We need the flat chassis plate of a 0.7 kg indoor rover; everything mounts on it. Datum: middle of the wheel axle, x left, y rearward, in mm.

M2 screws: motor clamps (±56, ±20), colour sensor (±5, -25), battery cradle (-59, 85) and (-31, 85), caster (±7.5, 114). M3 screws: motor driver, a 37 mm square about (-47.5, 40.5); controller (-68.5, 117.5), (-63.4, 65.5), (-35.4, 65.5). Gripper legs, 2.9 mm screws from below: (±34, -35), (±18, 17.5).

The gripper's servo, 22.5 x 11.8, hangs through the plate at (-27.2, -11.3), and sensor leads rise beside it toward +x. Motor and battery leads rise near (-17, 44). A 54 x 82 breadboard is stuck on at (46, 82). The tyres' inner faces stand at x = ±91.

Circuit boards and bare plug ends lie close above the plate. It should weigh under 80 g. 50 a year.

Bare contacts close above the plate ask for an insulator, and 80 g rules out thick metal. I choose 3 mm plywood, laser-cut, about 50 g. Every feature is then a cut through one flat sheet and needs no tooling.

The plate is 152 mm wide, which leaves 15 mm to each tyre, and runs from y = -47 to 123, so the whole breadboard is supported. The front corners are cut off by 30 x 28 mm.

Strength is no issue. The full 7 N midway between axle and caster gives 7 x 114 / 4 = 200 N mm. Even across the servo opening, 98 mm of width remain, and the stress is about 1.4 MPa. Crosswise the plate bends more: with the 7 N over the axle, each tyre bears 3.5 N at 104.5 mm from the middle, which gives 366 N mm. If only the 40 mm between the clamp screws, less the 14 mm of the opening, carried this, the stress would be about 9 MPa. Plywood bears over 30 MPa along its face grain, so that grain must run across the rover.

That opening is 54 x 14 mm with 2 mm corners: 1.1 mm clear on each side of the servo, and the rest of its length passes the sensor leads. A 17 x 4 mm slot takes the motor and battery leads, with a second one mirrored on the left. M2 holes are 2.4 mm, M3 and leg holes 3.4. Three 4 mm holes are spare.

The model, in FreeCAD:

```python
"""Deck. x and y count from the middle of the axle; z = 0 is the plate's underside, 18.5 mm above the axle.

DECK_TOP and BOARD_Z are heights above the floor.
"""

import FreeCAD as App
import Part
from FreeCAD import Vector

SIDES = (1, -1)  # left, right
M2_CLEAR = 2.4
M3_CLEAR = 3.4
DECK_W, DECK_T, DECK_TOP = 152, 3, 54
DECK_FRONT, DECK_REAR = -47, 123
DECK_CORNER_X, DECK_CORNER_Y = 30, 28
SPARE_HOLES, SPARE_D = [(32, 38), (-9, 91), (-16, 104)], 4
SLOT_X, SLOT_Y, SLOT_L, SLOT_W = 17, 44, 17, 4
WELL_X0, WELL_X1, WELL_W, WELL_R = -40, 14, 14, 2  # opening for the servo and the sensor leads
CLAMP_X = 56
CLAMP_BOLT_Y = 20
CASTER_Y, CASTER_BOLT_X = 114, 7.5
CRANK_Y = -11.3
FRONT_LEGS = [(s * 34, -35) for s in SIDES]
REAR_LEGS = [(s * 18, 17.5) for s in SIDES]
LEGS = FRONT_LEGS + REAR_LEGS
COLOUR_BOLTS = [(s * 5, -25) for s in SIDES]
SPACER_H = 4
BOARD_Z = DECK_TOP + SPACER_H
DRIVER_X = -47.5
DRIVER_Y = 40.5
DRIVER_HOLE = 18.5
DRIVER_HOLES = [(sx * DRIVER_HOLE, sy * DRIVER_HOLE) for sx in SIDES for sy in SIDES]
UNO_X = -71
UNO_Y = 131.5
UNO_HOLES = [(14, 2.5), (15.3, 50.8), (66, 7.6), (66, 35.6)]  # the second lies too near a header for a screw
UNO_SCREWED = [UNO_HOLES[0], *UNO_HOLES[2:]]
CRADLE_X = -45
CRADLE_Y = 85
CRADLE_BOLT_X = 14
DRIVER = App.Placement(Vector(DRIVER_X, DRIVER_Y, BOARD_Z), App.Rotation())
UNO = App.Placement(Vector(UNO_X, UNO_Y, BOARD_Z), App.Rotation(Vector(0, 0, 1), -90))


def spot(place, x=0, y=0, z=0):
    """A point of a placed piece, in the rover's frame."""
    return tuple(round(v, 3) for v in place.multVec(Vector(x, y, z)))


DRIVER_BOLTS = [spot(DRIVER, *p)[:2] for p in DRIVER_HOLES]
BOARD_BOLTS = DRIVER_BOLTS + [spot(UNO, *p)[:2] for p in UNO_SCREWED]
CLAMP_BOLTS = [(sx * CLAMP_X, sy * CLAMP_BOLT_Y) for sx in SIDES for sy in SIDES]
CASTER_BOLTS = [(s * CASTER_BOLT_X, CASTER_Y) for s in SIDES]
CRADLE_BOLTS = [(CRADLE_X + s * CRADLE_BOLT_X, CRADLE_Y) for s in SIDES]
DECK_BOLTS = CLAMP_BOLTS + CASTER_BOLTS + COLOUR_BOLTS + CRADLE_BOLTS
DECK_HOLES = [(M2_CLEAR, DECK_BOLTS), (M3_CLEAR, BOARD_BOLTS + LEGS), (SPARE_D, SPARE_HOLES)]
DECK_OUTLINE = [
    (DECK_W / 2, DECK_REAR), (-DECK_W / 2, DECK_REAR), (-DECK_W / 2, DECK_FRONT + DECK_CORNER_Y),
    (DECK_CORNER_X - DECK_W / 2, DECK_FRONT), (DECK_W / 2 - DECK_CORNER_X, DECK_FRONT), (DECK_W / 2, DECK_FRONT + DECK_CORNER_Y),
]


def slot(x, y):
    """A round-ended slot along y, as deep as the deck."""
    r = SLOT_W / 2
    h = SLOT_L / 2 - r
    a, b = Vector(x + r, y - h, 0), Vector(x + r, y + h, 0)
    c, d = Vector(x - r, y + h, 0), Vector(x - r, y - h, 0)
    wire = Part.Wire([
        Part.LineSegment(a, b).toShape(),
        Part.Arc(b, Vector(x, y + h + r, 0), c).toShape(),
        Part.LineSegment(c, d).toShape(),
        Part.Arc(d, Vector(x, y - h - r, 0), a).toShape(),
    ])
    return Part.Face(wire).extrude(Vector(0, 0, DECK_T))


outline = Part.makePolygon([Vector(x, y, 0) for x, y in DECK_OUTLINE + DECK_OUTLINE[:1]])
deck = Part.Face(outline).extrude(Vector(0, 0, DECK_T))

cutters = [Part.makeCylinder(d / 2, DECK_T, Vector(x, y, 0)) for d, places in DECK_HOLES for x, y in places]
cutters += [slot(s * SLOT_X, SLOT_Y) for s in SIDES]
well = Part.makeBox(WELL_X1 - WELL_X0, WELL_W, DECK_T, Vector(WELL_X0, CRANK_Y - WELL_W / 2, 0))
cutters.append(well.makeFillet(WELL_R, [e for e in well.Edges if e.BoundBox.ZLength > DECK_T / 2]))

result = deck.cut(cutters)
Part.show(result)
```
